For the elbow end of a jib's box link; x runs along the link from its shoulder.

- Job: keep the box square where two elbow lugs, welded on its top and bottom, hand over their load. The lugs' tails end at x = 1460.
- Box: 134 × 204 mm inside, corner radius 6 mm, 3 mm sheet, open at x = 1677 until an end plate goes on. It is folded in two halves, which close round this part and are then butt-welded along top and bottom.
- With the arm folded sideways the lugs twist the box with 2.0 kNm.
- An 8 mm harness passes 15 mm right of centre and 45 mm above the box's underside. A hand hole in the end plate, 64 × 60 mm, is centred 55 mm above the underside.
- Quantity: 200 a year.

When the arm folds sideways, the lugs push the top and bottom of the box in opposite directions and try to lean it over. A plate across the inside stops that. I place it at x = 1480, under the tails, 20 mm from their ends and 193 mm from the open end, where a torch still reaches it.

The shear is small: 2.0 × 10⁶ / (2 × 137 × 207) = 35 N/mm, or 9 MPa in 4 mm plate away from the hole. So 4 mm of S355 is ample, laser-cut and welded to the sheet.

The outline is 133 × 203 mm, with 7 mm corners. The box's own inside size, 134 × 204 mm, would leave no play: a half folded a few tenths tight wouldn't take it. The weld bridges the 0.5 mm left on each side. One 70 mm hole, centred 60 mm above the underside, lets the harness through. It lies nearly in line with the hand hole, so the cable can be caught and drawn through from the end.

The model, in CadQuery:

```python
"""Diaphragm. Keeps the box square where the lugs' tails end; it is welded through the open end.

Drawn flat: x runs across the link from its middle, y up from the box's underside, and z along the link from x = 1480.
"""

import cadquery as cq

INNER_WIDTH, INNER_DEPTH, INNER_SHEET, INNER_BEND_R = 140, 210, 3, 6
DIAPHRAGM_THICK = 4
DIAPHRAGM_HOLE = 70
DIAPHRAGM_HOLE_AT = 60
DIAPHRAGM_PLAY = 0.5  # on each side, for a half folded tight; the weld bridges it


def inner_section():
    """The box's inside size, less the play; the corners are 1 mm rounder than the box's."""
    gap = INNER_SHEET + DIAPHRAGM_PLAY  # from the box's outside
    return (
        cq.Sketch()
        .push([(0, INNER_DEPTH / 2)])
        .rect(INNER_WIDTH - 2 * gap, INNER_DEPTH - 2 * gap)
        .reset()
        .vertices()
        .fillet(INNER_BEND_R + 1)
        .reset()
    )


diaphragm = (
    cq.Workplane("XY")
    .placeSketch(inner_section())
    .extrude(DIAPHRAGM_THICK)
    .cut(
        cq.Workplane("XY")
        .center(0, DIAPHRAGM_HOLE_AT)
        .circle(DIAPHRAGM_HOLE / 2)
        .extrude(DIAPHRAGM_THICK)
    )
)

result = diaphragm
```
